Cover for the left flank of a cart's front body, which also carries the charging contacts. Distances run back from the deck's front corner, heights from the floor. M6 threads: in the deck edge at 33, 288 and 548, height 345; in the floor edge at 556, height 32; on a standoff at 63, height 256. The leaning nose cover's edge falls from height 250 at the corner to 100 at 272, and a skirt fills the space below height 72 as far as 211. The gap between them is the safety scanner's view and stays open. At 588 the body steps inward by 70 mm, with a 6 mm radius in the inner corners of floor and deck. Three plastic contact bars are screwed on from inside at 263, 398 and 510, heights 50, 112 and 174, and a plastic lead-in at 158 and 193, height 190. Live 13 mm collars come through at 333 and 463 (heights 50 and 174) and at 315, 351, 445 and 481 (height 112), and stand 8 mm inside the panel; the floor plate's top is at height 42. Indoors; 40 a year.

The panel is one sheet of 2 mm DC01 steel, laser-cut, bent once and powder coated. The floor and deck edges hold it at top and bottom, and the contact bars stiffen it between them.

Its outline follows the neighbours: a sloping front edge along the nose cover, and a low toe that runs forward to the skirt. At the rear a flange turns 63 mm inward. It closes the step in the body but for 7 mm, which keep it clear of the rounded corners of floor and deck, and it stiffens the panel's free end.

Five 6.6 mm holes take the fixing screws. Eleven 4.5 mm holes let the bars and the lead-in be screwed on from inside, so the bars have no screw heads for a charger's shoe to catch.

The eight holes for the live collars are 20 mm across. A 13 mm collar in the middle leaves 3.5 mm of air all round, so the steel never touches the charging circuit. Behind the panel there is less: the two collars at height 50 reach down to 43.5, only 1.5 mm above the aluminium floor plate. Insulating tape must go over the plate's top edge there before the panel is fitted.

The part in CadQuery (millimetres):

```python
"""Left side panel.

x runs across, with the left flank at x = -360; y runs back, with the deck's front corner at y = 312; z is the height above the ground.
"""

import cadquery as cq

SIDES = (-1, 1)
CLEAR = {3: 3.4, 4: 4.5, 5: 5.5, 6: 6.6, 8: 9, 10: 11, 12: 13.5}  # ISO 273 medium
PLATE = 20
FLOOR_Z, DECK_TOP = 22, 355
DECK_Z = DECK_TOP - PLATE
HALF, WAIST = 360, 290
NOSE_Y = 312
POD_FRONT = 900
PLATE_CORNER = 6
SKIN, NOSE_T = 2, 3
V_ROOT = 85
V_KNEE = 100
V_BROW = 250
V_HALF = HALF - 2.5
V_END = NOSE_Y + V_HALF - V_ROOT
SKIRT_TOP = 69
SKIRT_END = 523
STANDOFF_AT = (375, 256)
BAR_Z = (50, 112, 174)
PAD_Y = 710
PAD_HOLES = 130
PILOT_HOLES = 36

LOW_ROW, HIGH_ROW, FLANK = FLOOR_Z + PLATE / 2, DECK_Z + PLATE / 2, HALF + SKIN

# hole centres on the flank, as (y, z)
SIDE_SEATS = [(345, HIGH_ROW), (600, HIGH_ROW), (860, HIGH_ROW), (868, LOW_ROW)]
PADS = [(PAD_Y, z) for z in BAR_Z[::2]]
PILOTS = [(PAD_Y + s * PAD_HOLES / 2, BAR_Z[1]) for s in SIDES]
PAD_SEATS = [(y + s * span / 2, z) for places, span in ((PADS, PAD_HOLES), (PILOTS, PILOT_HOLES)) for y, z in places for s in SIDES]
BAR_SEATS = [(PAD_Y + y, z) for z in BAR_Z for y in (-135, 0, 112)]
HORN_SEATS = [(y, 190) for y in (470, 505)]

toe = SKIRT_END + 2
back = POD_FRONT + SKIN
face = [(NOSE_Y, DECK_TOP), (NOSE_Y, V_BROW - 2), (V_END - 3, V_KNEE), (V_END - 3, SKIRT_TOP + NOSE_T), (toe, SKIRT_TOP + NOSE_T),
        (toe, FLOOR_Z), (back, FLOOR_Z), (back, DECK_TOP)]

flank = cq.Workplane("YZ", origin=(-FLANK, 0, 0))
flange = cq.Workplane("XY", origin=(-FLANK, POD_FRONT, FLOOR_Z)).box(
    FLANK - (WAIST + PLATE_CORNER + 1), SKIN, DECK_TOP - FLOOR_Z, centered=False
)

# the sheet and its rear flange, bent at inner radius SKIN
panel = (
    flank.polyline(face).close().extrude(SKIN)
    .union(flange)
    .edges("|Z")
    .edges(cq.selectors.NearestToPointSelector((-HALF, POD_FRONT, (FLOOR_Z + DECK_TOP) / 2)))
    .fillet(SKIN)
    .edges("|Z and <X and >Y")
    .fillet(2 * SKIN)
)

panel = (
    panel.copyWorkplane(flank)
    .pushPoints([*SIDE_SEATS, STANDOFF_AT]).circle(CLEAR[6] / 2).cutBlind(SKIN)
    .pushPoints([*BAR_SEATS, *HORN_SEATS]).circle(CLEAR[4] / 2).cutBlind(SKIN)
    .pushPoints(PAD_SEATS).circle(20 / 2).cutBlind(SKIN)
)

result = panel
```
